- Front of a parts drawer that slides out of a moulded end cap. It must keep the drawer shut when the machine is carried, and open with one hand.
- Datum: the drawer's underside, its middle, and the cap's outer face.
- Window in the cap: 111 mm wide, from 0.4 mm below the datum to 53 mm above. The wall is 2.5 mm thick.
- The cap's face is flat from 11 mm up; below 7 mm a band stands 3.5 mm proud of it beside the window.
- The drawer's end wall is 1.5 mm aluminium, 104 mm wide and 44 mm high, level with the cap's face. It has two 2.2 mm pilot holes, 22 mm either side of the middle and 14 mm up.
- 1,000 a year, used indoors.

I mould front, latch and finger pull as one ABS piece, which saves a separate catch and spring. The plate is 3 mm thick. Above 12 mm it is 115.6 mm wide and rests on the cap's face, which stops the drawer; below that it narrows to 109.6 mm and sits between the proud bands.

The latch is a strip of the top edge, 30 mm long and 3 mm deep, freed by a slot below it and at one end. Behind the wall it carries a barb that rises about 0.9 mm past the window's top edge, with 0.3 mm of play. Pressing the button in front bends the strip into its 3 mm slot and frees the barb, whose sloping back lets the drawer snap shut.

Nothing stands in front of the barb's face, so the mould opens straight with a stepped parting. A 30 mm rib gives the fingers a hold, and two 3.2 mm holes take the screws.

The model, in FreeCAD:

```python
"""Large drawer front."""

import math

import FreeCAD as App
import Part
from FreeCAD import Vector

BASE_Y = -50
FOOT_H = 10
BASE_WALL = 3
FLOOR_Z = FOOT_H + BASE_WALL
SPINE_Y = -60  # one side of the drawer's bay
RIB_U = 101.6
CAP_WALL = 2.5
FRONT_T = 3
LARGE_BAY = (SPINE_Y, BASE_Y + RIB_U, 66)
LATCH_ROOT, LATCH_BARB, LATCH_RISE = -16, CAP_WALL + 0.3, 1.4  # drawer latch
DRAWER_SCREWS = [(-22, 14), (22, 14)]


def both_sides(side):
    return side + [(-u, *rest) for u, *rest in side[::-1]]


def outline(points, z=0):
    """A closed wire through points at height z."""
    return Part.makePolygon([Vector(x, y, z) for x, y in points + points[:1]])


def prism(points, height):
    return Part.Face(outline(points)).extrude(Vector(0, 0, height))


bay = LARGE_BAY
half, top = (bay[1] - bay[0]) / 2, bay[2] - FLOOR_Z - 0.4


def section(inset, low, high):
    return [(inset, top + low), (14 - inset, top + low), (14 - inset, top + high), (inset, top + high)]


def loft(z, start, height, end):
    """A block lofted between two sections, the first at z."""
    return Part.makeLoft([outline(section(*start), z), outline(section(*end), z + height)], True)


plate = prism(both_sides([(half - 1, 0.6), (half - 1, 12), (half + 2, 12), (half + 2, top)]), FRONT_T)
upright = [e for e in plate.Edges if abs(e.Vertexes[0].Z - e.Vertexes[-1].Z) > FRONT_T / 2]
plate = plate.makeFillet(1, upright)

gap = prism(
    [(LATCH_ROOT, top - 6), (16.5, top - 6), (16.5, top + 1), (14, top + 1), (14, top - 3), (LATCH_ROOT, top - 3)],
    FRONT_T,
)
finger = loft(-LATCH_BARB, (0.1, -2.9, 0.1), LATCH_BARB, (0, -3, 0))
barb = loft(-LATCH_BARB - 4, (0.2, -2.8, -0.6), 4, (0.1, -2.9, LATCH_RISE))
button = loft(FRONT_T, (0, -3, 0), 7, (0.2, -2.8, -0.2))

# finger pull
draft = 7 * math.tan(math.radians(1.5))
u, v = 30 / 2 - 1, 2.4 / 2 - 1  # centres of the rounded corners
profile = [(-1, 0), (1, 0), (1 - draft, 7), (draft - 1, 7)]
long_part = Part.Face(Part.makePolygon(
    [Vector(-u, y + math.copysign(v, y), z) for y, z in profile + profile[:1]]
)).extrude(Vector(2 * u, 0, 0))
wide_part = Part.Face(Part.makePolygon(
    [Vector(x + math.copysign(u, x), -v, z) for x, z in profile + profile[:1]]
)).extrude(Vector(0, 2 * v, 0))
corner = Part.makeCone(1, 1 - draft, 7, Vector(0, 0, 0), Vector(0, 0, 1), 90)
corners = [
    corner.rotated(Vector(0, 0, 0), Vector(0, 0, 1), angle).translated(Vector(x, y, 0))
    for angle, x, y in [(0, u, v), (90, -u, v), (180, -u, -v), (270, u, -v)]
]
pull = long_part.multiFuse([wide_part] + corners).removeSplitter()
pull = pull.translated(Vector(0, top - 14, FRONT_T))

front = plate.cut(gap).multiFuse([finger, barb, button, pull])

for x, y in DRAWER_SCREWS:
    front = front.cut(Part.makeCylinder(3.2 / 2, FRONT_T + 2, Vector(x, y, -1)))

result = front.removeSplitter()
Part.show(result)
```
